A drone's arm module has a rubber cover with a window underneath, through which the tube clamp's screws are reached. This part closes the window, and the module rests on it on the bench. Datum: bench level under the motor's axis; x outward, z up.

- Window: x = -19.2 to 30.7, y ±13.2, corners of 3.2 mm radius. Three notches for the clamp screws' key, 4 mm wide, run outward from its edge at y = -13.2, at x = -12, -3 and 6.
- Fixing: metal seat at z = 4.5, with two M3 threads at x = 26, y ±5.5, entered from below.
- Clamp lugs hang down to z = 1.5 between x = -17 and 13, y ±11.
- It carries the module's 1.7 kg on the bench, and is scraped and hosed down in use.
- Water that gets into the cover must run out here.
- It comes off with one hand key. 3,000 a year.

The plate gets knocked and wetted, so I mould it in glass-filled nylon, which doesn't corrode and comes out finished. It is 49.5 × 26 mm, which leaves 0.2 mm to the window all round, except at the three key notches, which stay open.

The lugs hang to 1.5 mm above the bench, so the plate is a shallow tray, 4.5 mm high with a 1.5 mm floor and walls. The lugs then back up its floor at the end that has no screws. The tray's inner corners have a radius of only 0.5 mm, which clears the lugs' square corners by 0.4 mm; a radius of 1.5 mm would leave less than 0.1 mm, too little for a painted casting. The wall is 1.1 mm thick at these corners. Two posts rise to the metal seat at the other end, so that the screws clamp solid nylon. Their heads are countersunk below the surface that the module rests on. A 7 mm hole just outside the lugs, at x = 17.5, drains the tray. A 2 mm hole would be too small: surface tension can hold more than 10 mm of water over it, and the full tray has only 4.5 mm, counted from the underside. Over 7 mm it can hold 4 × 0.072 N/m / (9,810 N/m³ × 0.007 m) = 4.2 mm at the very most, and nearer 2.5 mm once the hanging drop's own weight is counted, so 1 mm or less stays on the floor. The lower edge is rounded to 0.8 mm, and the walls have one degree of draft.

CAD program (OpenSCAD, mm):

```openscad
// Underside plate. Closes the cover's window under the clamp; the module stands on it.

$fn = 96;

DRAFT = 1;
CLEAR = 3.4;  // M3
SKID_X = [-19, 30.5];
SKID_Y = 13;
SKID_T = 1.5;
SKID_H = 4.5;
SKID_SINK = 1.85;
SKID_SCREWS = [[26, -5.5], [26, 5.5]];
DRAIN_X = 17.5;
DRAIN_D = 7;  // over a small hole, surface tension would keep the tray full
CORNER_R = 3;
EDGE_R = 0.8;
ROOM_R = 0.5;
eps = 0.01;


// Hull of the children, set at the four corners of the plate's outline, moved in by inset.
module plate(inset) {
    hull()
        for (x = [SKID_X[0] + inset, SKID_X[1] - inset], y = [inset - SKID_Y, SKID_Y - inset])
            translate([x, y, 0]) children();
}


// A drafted corner post with its bottom edge rounded.
module skid_corner() {
    arc_x = CORNER_R - (SKID_H - EDGE_R) * tan(DRAFT) - EDGE_R / cos(DRAFT);
    steps = 24;
    rotate_extrude()
        polygon(concat(
            [[0, 0]],
            [for (i = [0 : steps])
                let (a = -90 + (90 - DRAFT) * i / steps)
                [arc_x + EDGE_R * cos(a), EDGE_R + EDGE_R * sin(a)]],
            [[CORNER_R, SKID_H], [0, SKID_H]]
        ));
}


// Its corners are sharper than the outside's, to clear the clamp lugs.
module skid_room() {
    plate(SKID_T + ROOM_R)
        translate([0, 0, SKID_T])
            cylinder(h = SKID_H - SKID_T + eps,
                     r1 = ROOM_R - (SKID_H - SKID_T) * tan(DRAFT),
                     r2 = ROOM_R + eps * tan(DRAFT));
}


module screw_boss() {
    translate([0, 0, 1]) cylinder(h = SKID_H - 1, r1 = 4.3, r2 = 3.4);
}


// ISO 10642 M3
module screw_hole() {
    rotate_extrude()
        polygon([
            [0, -eps], [3.45, -eps], [3.45, 0.1], [CLEAR / 2, SKID_SINK],
            [CLEAR / 2 + 0.05, SKID_H], [CLEAR / 2 + 0.05, SKID_H + eps], [0, SKID_H + eps]
        ]);
}


difference() {
    union() {
        difference() {
            plate(CORNER_R) skid_corner();
            skid_room();
        }
        for (p = SKID_SCREWS) translate(p) screw_boss();
    }
    translate([DRAIN_X, 0, -eps]) cylinder(h = SKID_H + 2 * eps, d = DRAIN_D);
    for (p = SKID_SCREWS) translate(p) screw_hole();
}
```
